Please design the three-limbed half of a small transformer core; 2,000 are needed a year. The primary has 80 turns and runs at 8 V rms, 55 Hz. Flux density should stay below 1.4 T.

Measure from the face where the limbs end, and from the centre line of the middle limb. A straight bar, 54 × 9 mm and 18 mm thick, closes the core on that face and is welded on.

The coils sit on a plastic bobbin 26.5 mm long. Its square bore tapers from 18.6 to 18.1 mm, and its cheeks are 35.4 mm square. The middle limb goes through the bore, and the outer limbs pass outside the cheeks.

Two M3 screws pass through this half, parallel to the bar's 18 mm thickness. They lie 31.5 mm behind the face and 22.5 mm either side of the centre line. The closed core has room for 60 mm across the limbs and 50 mm along them. It works dry, in a closed case, and must stay put under a 300 g shock.

Flux sets the middle limb. At 18 × 18 mm it holds 17.5 mm of steel, the rest being coating and small gaps, so it runs at 8 / (4.44 × 55 × 80 × 0.000315) = 1.30 T, under the 1.4 T limit, and it still enters the 18.1 mm end of the bore.

Each outer limb carries half that flux, so 9 mm is enough, and the back is 9 mm as well. The two windows are 27 mm long and 9 mm wide. They take the 26.5 mm bobbin and leave 0.3 mm beside each cheek.

I stamp the shape from M400-50A electrical steel. Its 0.5 mm sheets hold down eddy currents, which a solid block would not; 35 of them, with their coating, burrs and the small gaps between, make the 18 mm stack. These proportions also save steel: two sheets cut with their limbs end to end leave window pieces of 54 × 9 mm, exactly the closing bar.

The two 3.5 mm screw holes sit in the outer corners, where the back meets the outer limbs. There they take little from the flux path.

CAD program (OpenSCAD, mm):

```openscad
// E stack. The limbs point along +X and end at x = 13.5; the middle limb's centre line is y = 0, and the stack stands on z = 0.

$fn = 96;

CORE_W = 54;
STACK = 18;
LIMB = CORE_W / 6;
CORE_HOLES = [for (y = [-1, 1]) [-2 * LIMB, y * 2.5 * LIMB]];
CORE_HOLE_D = 3.5;
eps = 0.01;

linear_extrude(STACK)
    difference() {
        translate([-2.5 * LIMB, -CORE_W / 2])
            square([4 * LIMB, CORE_W]);

        // winding windows, open at the ends of the limbs
        for (y = [-1, 1])
            translate([-1.5 * LIMB, y * 1.5 * LIMB - LIMB / 2])
                square([3 * LIMB + eps, LIMB]);

        for (pos = CORE_HOLES)
            translate(pos)
                circle(d = CORE_HOLE_D);
    }
```
